Spray tank for a drone: 50 L of crop chemicals, 1,000 a year, loads up to 2.2 g. Coordinates: x toward the tail, y from the centre plane, z from the ground.

- Side beams: inner edges at y = ±146, z = 442 to 573; the lower flanges are cut back to y = ±153 from x = -205 to 20, for the bulge of the full tank. Stowed arm tubes: beyond y = ±210, up to z = 574. Front hinge forks: x = -355 to -203, beyond y = ±174, up to z = 586.
- Bearers carry it at z = 577, y = 148 to 178 each side; mounting lugs are welded on at x = -125 and 20, y = ±185.5.
- The hood ends at x = -256; the battery starts at x = 105, with two 8 mm hoses passing between it and the tank at z = 440.
- Filler necks, 95.6 mm pilots, at (-80, ±131, 755), tilted outward by 11°.
- Outlet, 27.6 mm pilot, at (-24, 0, 212), facing down and tailward at 45°. Drain plug for a 20 mm hole at (-99, 0, 189), 12° off straight down.
- A flow meter needs a flat at x = 58, z = 373, 84 mm wide.

The beams leave only 292 mm between them. The tank is therefore T-shaped: 286 mm wide below, and spreading over the beams above. That keeps it lower for the same 50 L, and gives it flat shoulders that rest on the bearers.

HDPE resists the chemicals and can be welded to necks and lugs. I mould it rotationally with a 3 mm wall. At 1,000 a year the simpler tool counts for more than the slow cycle. Large radii help the powder cover the corners. The mould parts through both fillers, steps forward to pass ahead of the recessed side panels, and runs back to the trough at the bottom; a flat split at x = -80 would catch on the panels' front ends, which are about 3 mm deep. The panels grow shallow toward the tail so that both halves draw, and the 0.9 mm step at their tail end comes free as the HDPE shrinks.

The bottom slopes to a trough between outlet and drain plug, so little liquid stays below the outlet. A niche in the rear wall takes the flow meter, and a groove at z = 440 keeps the hoses off the battery. The openings are cut afterwards with hole saws in a jig: 96, 28 and 20 mm.

The part in CadQuery (millimetres):

```python
"""Tank."""

import math
import cadquery as cq

Y = cq.Vector(0, 1, 0)
Z = cq.Vector(0, 0, 1)
SIDES = (-1, 1)


def sin(angle):
    return math.sin(math.radians(angle))


def cos(angle):
    return math.cos(math.radians(angle))


def tan(angle):
    return math.tan(math.radians(angle))


TANK_WALL, TANK_EDGE, TANK_SEAT, TANK_Y = 3, 14, 577, 143
TANK_UPPER = [(180, 1, (-253, 0, 576)), (0, 1, (100, 0, 576)), (90, 4, (0, 206, 600)), (130, 3, (-184, 202, 600)), (50, 3, (44, 202, 600)),
              (180, 43, (-252, 0, 689)), (0, 48, (99, 0, 699)), (90, 66, (0, 196, 704)), (138, 36, (-205, 162, 700)), (42, 38, (52, 162, 704)),
              (130, -45, (-184, 202, 604)), (0, 90, (0, 0, 749)), (0, -90, (0, 0, TANK_SEAT))]
TANK_CORNERS = [(128, -1, (-217, TANK_Y, TANK_SEAT)), (45, -1, (62, TANK_Y, TANK_SEAT))]
TANK_LOWER = [(180, -0.5, (-250, 0, 576)), (180, -9.5, (-254, 0, 430)), (180, -38, (-219, 0, 238)), (180, -78, (-54, 0, 179)), (0, -45, (-54, 0, 183)),
              (0, -20, (70, 0, 303)), (0, -0.5, (96, 0, 576)), (90, -0.3, (0, TANK_Y, 576)), (88.5, -0.3, (-165, TANK_Y, 576)), *TANK_CORNERS,
              (111, -17, (-150, 141, 275)), (79, -11, (-38, 141, 306)), (55, -31, (8, 126, 260)), (0, 90, (0, 0, 640))]
TANK_PANELS = [[(-158, 321), (-62, 321), (-22, 396), (-158, 396)], [(-158, 422), (-16, 422), (-16, 520), (-158, 520)]]
PANEL_Y, PANEL_STEP = 139, 0.9  # the panels grow shallow toward the tail, so that two mould halves draw
HOSE_GROOVE = (86, 440)  # the floor and middle of the groove that keeps the hoses off the battery
NECK_AT = (-80, 131, 755)
NECK_TILT = 11
NECK_D = 118
NECK_MOUTH = 90
NECKS = [cq.Plane(cq.Vector(NECK_AT[0], s * NECK_AT[1], NECK_AT[2]), cq.Vector(1, 0, 0), cq.Vector(0, s * sin(NECK_TILT), cos(NECK_TILT)))
         for s in SIDES]
PILOT = 3
METER_X = 58
PUMP_AT = cq.Vector(8, 0, 180)
OUTLET_WAY = cq.Vector(cos(45), 0, -sin(45))
OUTLET_REACH = (PUMP_AT - cq.Vector(*TANK_LOWER[4][2])).dot(OUTLET_WAY)
OUTLET = cq.Plane(PUMP_AT - OUTLET_WAY * OUTLET_REACH, Y, OUTLET_WAY)
SUMP = cq.Plane(cq.Vector(*TANK_LOWER[3][2]) + cq.Vector(-cos(12), 0, sin(12)) * 46, Y, cq.Vector(-sin(12), 0, -cos(12)))
OUTLET_BORE = 22
SUMP_BORE = 20
TANK_HOLES = [*[(neck, NECK_MOUTH + 2 * PILOT) for neck in NECKS], (OUTLET, OUTLET_BORE + 2 * PILOT), (SUMP, SUMP_BORE)]


def facet(heading, rise, point, side=1):
    """A point on a facet and its outward normal."""
    return (cq.Vector(point[0], side * point[1], point[2]),
            cq.Vector(cos(rise) * cos(heading), side * cos(rise) * sin(heading), sin(rise)))


def faceted(facets, radius, inset=0):
    """A body bounded by facets (heading and rise of the normal, a point) and their mirror images in y, with rounded edges."""
    core = cq.Solid.makeBox(3000, 3000, 3000, cq.Vector(-1500, -1500, -1500))
    for heading, rise, point in facets:
        for side in SIDES if heading % 180 else (1,):
            at, way = facet(heading, rise, point, side)
            core = core.cut(cq.Solid.makeCylinder(5000, 6000, at - way * radius, way))
    shells = core.Solids()[0].shell([], radius - inset).Shells()
    faces = max(shells, key=lambda shell: shell.Area()).Faces()
    faces = sorted(faces, key=lambda face: [round(v, 2) for v in face.Center().toTuple()])
    return cq.Solid.makeSolid(cq.Shell.makeShell(faces))


def creases(body):
    """The edges at which two faces meet at an angle."""
    shape = body.val()
    edges = []
    for edge in shape.Edges():
        middle = edge.positionAt(0.5)
        normals = [face.normalAt(middle) for face in edge.ancestors(shape, "Face").Faces()]
        if math.degrees(normals[0].getAngle(normals[-1])) > 10:
            edges.append(edge)
    return body.newObject(edges)


def tank_body(inset=0):
    body = cq.Workplane(obj=faceted(TANK_UPPER, TANK_EDGE, inset)).union(faceted(TANK_LOWER, TANK_EDGE, inset))
    for neck in NECKS:
        body = body.union(
            cq.Workplane(neck)
            .workplane(offset=-62)
            .circle(NECK_D / 2 - inset)
            .extrude(62 - inset)
            .faces(">Z")
            .edges()
            .fillet(6 - inset)
        )
    body = creases(body).fillet(4 + inset)

    # the recess in the front slope, ahead of the fillers, and the flow meter's niche
    body = body.cut(faceted([(0, -43, (-243, 0, 680)), (0, -90, (0, 0, 672)), (50, -36, (-243, 36, 680)), (0, 0, (-140, 0, 0)),
                             (180, 0, (-300, 0, 0)), (0, 90, (0, 0, 800)), (90, 0, (0, 70, 0))], 8, -inset))
    body = body.cut(faceted([(180, 0, (METER_X, 0, 0)), (120, 0, (METER_X, 48, 0)), (180, 55, (METER_X, 0, 430)),
                             (0, -90, (0, 0, 250)), (0, 0, (130, 0, 0))], 8, -inset))
    body = creases(body).fillet(6 - inset)

    (floor, z), grow = HOSE_GROOVE, inset * tan(22.5)
    groove = (
        cq.Workplane("XZ")
        .polyline([
            (floor - inset + 30, z - 38 - grow),
            (floor - inset, z - 8 - grow),
            (floor - inset, z + 8 + grow),
            (floor - inset + 30, z + 38 + grow),
        ])
        .close()
        .extrude(TANK_Y, both=True)
        .edges("|Y")
        .edges("<X")
        .fillet(3 + inset)
    )
    body = body.cut(groove)

    for s in SIDES:
        for (at, way), step in ((facet(90, 0, (0, PANEL_Y, 0), s), 0), (facet(*TANK_LOWER[8], s), PANEL_STEP)):
            at = at - way * step
            seat = cq.Plane(at - way * inset, way.cross(Z) * s, way)
            for panel in TANK_PANELS:
                corners = [seat.toWorldCoords((x - at.x, s * (at.z - z), 0)) for x, z in panel]
                floor = cq.Wire.makePolygon(corners, close=True)
                floor = floor.fillet2D(10, floor.Vertices())
                mouth = floor.offset2D(grow + 9)[0].translate(way * 12)
                body = body.cut(cq.Solid.makeLoft([floor.offset2D(grow - 3)[0], mouth]))
    return body


tank = tank_body().cut(tank_body(TANK_WALL))
for port, bore in TANK_HOLES:
    tank = tank.cut(cq.Solid.makeCylinder(bore / 2, TANK_WALL + 1, port.origin, port.zDir * -1))

result = tank
```
